- A band that covers the ring of screws where a robot's forearm tube joins its elbow, and keeps mist and dust out of the seam.
- Seat: a round collar 84.6 mm across and 11 mm wide, between two shoulders 88 mm across. The screw heads lie just below its surface.
- The seam doesn't turn. The band is put on after the screws, from the tube's side, and must come off again by hand.
- It must still grip when the arm is 33 K warmer than the room.
- Oil and coolant mist.
- 5,000 a year.

Nothing can hold this band except its own stretch, so the bore matters most. It is moulded at 82.2 mm, 1.2 mm tighter on the radius than its seat. Moulding scatter may take 0.35 of that, and 33 K of warmth about 0.3, so a new band always keeps some grip. An old one has less to spare: stretched rubber takes a set, and over the years NBR can lose half its stretch. With only 0.8 of grip at the start, the loosest band would then have (0.8 - 0.35) / 2 = 0.22 left, less than the warmth takes, and would no longer grip on a warm arm. Starting from 1.2 still leaves (1.2 - 0.35) / 2 - 0.3, about 0.1. To pass the 88 mm shoulder the band stretches by 7 %, which hands can manage.

It is 10.95 mm wide, to fill the seat between the shoulders without buckling. The outside is moulded at 87.8 mm, which makes the wall 2.8 mm, so once fitted the band stands about 1 mm proud of the shoulders.

NBR withstands oil and coolant. A plain ring without undercuts suits compression moulding, whose tool is simple enough for 5,000 a year.

The part in CadQuery (millimetres):

```python
"""Elbow tube ring."""

import cadquery as cq

BAND_T = 1.6
BAND_GRIP = 1.2  # on the radius; over the years the rubber's set may take half of it
collar = 42.3
length = 11

# Drawn as moulded; its seat stretches it
inner = collar - BAND_GRIP
outer = collar + BAND_T
low = 0.05 - length

result = cq.Workplane("XY").circle(outer).circle(inner).extrude(low)
```
